Inside a wheel hub, this sleeve joins a motor's rotor to the sun gear that it drives, and turns on a fixed 15 mm axle. Positions run along the axle from the face that the rotor sits against.

- Rotor: 3 thick, at 0 to 3; bore 38 with two flats 34.15 apart.
- Brake disc: at 10 to 13; bore 38.2 with two flats 34.15 apart. It must slide freely.
- Sensor ring: bore 30, at 14 to 18, glued on.
- Two ball bearings, 24 outside and 5 wide each, inside at 8 to 18.
- Sun gear: shank 21 across, inside from -7 to 7; its teeth lie beyond -7.
- A lip seal of 30 bore runs at -7 to -3, with grease on one side and the dry motor on the other.
- Torque: 11 N m at peak from the motor, as its driver limits it, and 8 N m from the brake. Speed about 480 rpm.
- 200 a year.

Everything here must run true to one axis, so it is one turned piece, with the seal's track ground. The lip seal decides the material: it would wear a groove in aluminium. C45 can be hardened on the 30 mm track and stays workable elsewhere.

A collar of 44 mm, from -2 to 0, gives the rotor its face. From there a 38 mm seat with flats 34 apart runs to 14, so one pair of flats serves rotor and brake disc. The flats carry the torque: the disc stays free to slide, and the rotor doesn't hang on its press fit. The end steps down to 30 for the sensor ring.

Inside, the bearings' bore is 23.99 and ends on a shoulder at 8. The sun's shank sits in 20.96, with 0.04 mm of interference and no key, since a keyway would weaken a wall of only 4.5 mm.

The part in build123d (millimetres):

```python
"""Rotor hub. Its z runs along the axle, and the face that the rotor sits against lies at z = -9."""

import math
from build123d import *

BEARING_FIT = 0.01
DRIVE_FIT = 0.04
ROTOR_BEARING = (15, 24, 5)
ROTOR_V = -1
GREASE_SEAL = (30, 40, 4)
PARTITION = (-16, -12)  # the shell's wall between the greased gears and the dry motor and brake
ROTOR_WEB = (-9, -6)
ROTOR_HUB_D, ROTOR_FLATS, ROTOR_NOSE_D, ROTOR_NOSE_V, SUN_SHANK = 38, 34, 30, 5, 21
PLANET_V = (-25, -17)
SUN_V = (PLANET_V[0] + 0.5, PARTITION[0])
ROTOR_END = ROTOR_V + 2 * ROTOR_BEARING[2]
ROTOR_BEARING_SEAT = ROTOR_BEARING[1] - BEARING_FIT
ROTOR_SEAT = ROTOR_HUB_D + DRIVE_FIT
SUN_SEAT = SUN_SHANK - DRIVE_FIT
ROTOR_HUB_OUTLINE = [
    (SUN_SEAT / 2, SUN_V[1], 0.5), (GREASE_SEAL[0] / 2, SUN_V[1], 0.5), (GREASE_SEAL[0] / 2, ROTOR_WEB[0] - 2), (ROTOR_HUB_D / 2 + 3, ROTOR_WEB[0] - 2, 0.5),
    (ROTOR_HUB_D / 2 + 3, ROTOR_WEB[0]), (ROTOR_SEAT / 2, ROTOR_WEB[0]), (ROTOR_SEAT / 2, ROTOR_NOSE_V, 0.5), (ROTOR_NOSE_D / 2, ROTOR_NOSE_V),
    (ROTOR_NOSE_D / 2, ROTOR_END, 0.5), (ROTOR_BEARING_SEAT / 2, ROTOR_END, 0.5), (ROTOR_BEARING_SEAT / 2, ROTOR_V), (SUN_SEAT / 2, ROTOR_V)]
LOW = (Align.CENTER, Align.CENTER, Align.MIN)


def chamfered(outline):
    """The outline's points, with two in place of each corner that has a chamfer."""
    points = []
    for k, (r, z, *size) in enumerate(outline):
        neighbours = (outline[k - 1], outline[(k + 1) % len(outline)]) if size else ()
        points += [(r + (n[0] - r) * (f := size[0] / math.dist((r, z), n[:2])), z + (n[1] - z) * f) for n in neighbours] or [(r, z)]
    return points


def turned(outline):
    with BuildPart() as part:
        with BuildSketch(Plane.XZ):
            Polygon(*chamfered(outline), align=None)
        revolve(axis=Axis.Z)
    return part.part


with BuildPart() as part:
    add(turned(ROTOR_HUB_OUTLINE))
    with Locations([(s * (ROTOR_FLATS / 2 + 2), 0, ROTOR_WEB[0]) for s in (-1, 1)]):
        Box(4, ROTOR_HUB_D, ROTOR_HUB_D, align=LOW, mode=Mode.SUBTRACT)  # flats for the rotor and the brake disc

result = part.part
```
